Inside a robot joint's 55 mm housing bore, one part must carry the motor's stator on its outside and the rotor's shaft within. Taking its front face as datum, that face lies on a gear ring's flange and is held by eight M2 screws on a 50.5 mm circle; the stator, with a 20 mm bore and a 20 mm long core, starts 4.5 mm behind it, and its winding stands 1.5 mm out of each end. The 8 mm shaft runs in two 8x16x5 ball bearings, one flush with the front face and one with the stator's rear end, the magnets turn 0.3 mm outside the stator, the motor gives 0.9 N m at peak, and the yearly need is 1,000.

The air gap is only 0.3 mm, so the stator's seat and both bearing seats must share one axis. That makes this a turned part in 6061: a thin disc with a hollow boss. The rear bearing seat is bored in the set-up that turns the boss. The front one is bored with the boss held in a collet, so it follows the stator's seat.

The disc is 54.96 mm across, which centres it in the housing, and 2 mm thick. That leaves 1 mm between it and the winding. A shoulder 1 mm proud of the boss stops the stator core at 4.5 mm.

The boss is 19.94 mm, which leaves a thin gap for adhesive. At peak the bond carries 0.9 N m / 10 mm = 90 N over some 1,250 mm², under 0.1 MPa, so it needs no key. The bearing seats are 15.99 mm for a light press and 5 mm deep. Between them the bore narrows by 1 mm all round, and the two steps set the bearings' distance.

The model, in build123d:

```python
"""Large motor base. z = 0 is the front face of the whole drive; this part's own front face lies at z = -24, and its boss points to -Z."""

import math
from collections import namedtuple
from build123d import *

CLEAR = {2: 2.2, 2.5: 2.9, 3: 3.4, 5: 5.5}
FIT, TIGHT, GLUE, EDGE = 0.04, 0.02, 0.06, 0.3  # play of a pilot, interference, bond gap, lead-in chamfer
LIP, GEAR_FLANGE, BASE_DISC, WINDING, BALL_WIDTH = 1, 1.5, 2, 1.5, 5
CAP_FLANGE = 1
BOARD = 1.2
CLAMP_GAP = 0.2  # stays open under the screws that clamp a ring of the output bearing, which may be 0.12 narrow
RING_MAGNET = (18, 26, 1)
OUTPUT_RING = 62


class Drive(namedtuple("Drive", "size family od length bore race seat race_width lip hub mouth module gears stator stack poles shaft ball boss screw mounts mount_pcd "
                                "out_pcd pilot base_pcd base_screws cap_screw cap_angles rear_pcd axle axle_length ports phase_ways register rod rated peak")):
    """One size of joint drive, with the planes of its stack from the front face back."""

    z_output = property(lambda s: -s.lip - CLAMP_GAP)
    z_gears = property(lambda s: -s.lip - s.race_width)
    z_plate = property(lambda s: s.z_gears - 2)
    z_step = property(lambda s: (s.z_plate + s.z_base) / 2)
    z_base = property(lambda s: s.z_gears - s.gears)
    z_shoulder = property(lambda s: s.z_base + GEAR_FLANGE + CLAMP_GAP * bool(s.lip))
    z_core = property(lambda s: s.z_base - BASE_DISC - 2.5)
    z_tail = property(lambda s: s.z_core - s.stack)
    z_hub = property(lambda s: s.z_tail - WINDING - 0.5)
    z_magnets = property(lambda s: s.z_hub - 2)
    z_sensed = property(lambda s: s.z_magnets - RING_MAGNET[2])
    z_cap = property(lambda s: s.z_magnets - 3 - BOARD)
    z_screws = property(lambda s: (s.z_cap - s.length + CAP_FLANGE) / 2 + 0.5)
    cap_depth = property(lambda s: s.length + s.z_cap)
    drum = property(lambda s: (OUTPUT_RING + 8.5) * s.module)
    board = property(lambda s: s.bore - 1)
    board_pcd = property(lambda s: s.bore - 6)
    rotor = property(lambda s: s.bore - 2.2)
    nose = property(lambda s: s.shaft - 0.2)
    room = property(lambda s: s.bore / 2 - 5 - 1.5 * bool(s.rear_pcd))


MEDIUM = Drive("medium", "large", od=60, length=56, bore=55, race=30, seat=46, race_width=8, lip=LIP, hub=34, mouth=43, module=0.6, gears=15, stator=47, stack=10, poles=18,
               shaft=8, ball=16, boss=20, screw=3, mounts=6, mount_pcd=53.5, out_pcd=24, pilot=14, base_pcd=50.5, base_screws=8, cap_screw=2.5, cap_angles=(65, 115, 245, 295),
               rear_pcd=48, axle=15, axle_length=8, ports=(0,), phase_ways=8, register=0, rod=40, rated=18, peak=36)
LARGE = MEDIUM._replace(size="large", length=66, stack=20, rod=50, rated=32, peak=55)
SUB = Mode.SUBTRACT
Z = Vector(0, 0, 1)


def at(x, y, z, way=Z, x_dir=None):
    """A place whose Z points along way: out of the face, for a hole or a screw."""
    return Location(Plane((x, y, z), x_dir=x_dir, z_dir=way))


def polar(r, angle):
    return r * math.cos(math.radians(angle)), r * math.sin(math.radians(angle))


def circle_of(pcd, count, z=0, start=0, way=Z):
    return [at(*polar(pcd / 2, start + 360 * k / count), z, way) for k in range(count)]


def chamfered(points):
    """A lathe outline of (r, z), where (r, z, c) is a corner broken by c."""
    out = []
    for before, (r, z, *c), after in zip(points[-1:] + points, points, points[1:] + points[:1]):
        for other in (before, after) if c else ():
            step = c[0] / math.dist((r, z), other[:2])
            out.append((r + (other[0] - r) * step, z + (other[1] - z) * step))
        out += [] if c else [(r, z)]
    return out


def revolved(points):
    return Solid.revolve(Face(Wire.make_polygon([(r, 0, z) for r, z in chamfered(points)])), 360, Axis.Z)


def turned(points, place=Location(), mode=Mode.ADD):
    add(revolved(points).moved(place), mode=mode)


def drilled(places, steps, proud=0.5):
    """Holes of the outline steps (r, z), cut down from each place."""
    tool = revolved([(0, proud), (steps[0][0], proud), *steps, *([(0, steps[-1][1])] if steps[-1][0] else [])])
    add([tool.moved(place) for place in places], mode=SUB)


def plain(places, d, depth, proud=0.5):
    drilled(places, [(d / 2, -depth)], proud)


def base_holes(s, z):
    return circle_of(s.base_pcd, s.base_screws, z, 180 / s.base_screws, -Z)


def motor_base_outline(s):
    rim, boss, ball, rear = (s.bore - FIT) / 2, (s.boss - GLUE) / 2, (s.ball - TIGHT / 2) / 2, s.z_base - BASE_DISC
    return [(ball, s.z_base, EDGE), (rim, s.z_base, EDGE), (rim, rear), (boss + 1, rear), (boss + 1, s.z_core), (boss, s.z_core),
            (boss, s.z_tail, EDGE), (ball, s.z_tail, EDGE), (ball, s.z_tail + BALL_WIDTH), (ball - 1, s.z_tail + BALL_WIDTH),
            (ball - 1, s.z_base - BALL_WIDTH), (ball, s.z_base - BALL_WIDTH)]


s = LARGE

with BuildPart() as base:
    turned(motor_base_outline(s))
    plain(base_holes(s, s.z_base - BASE_DISC), CLEAR[2], BASE_DISC + 1)

result = base.part
```
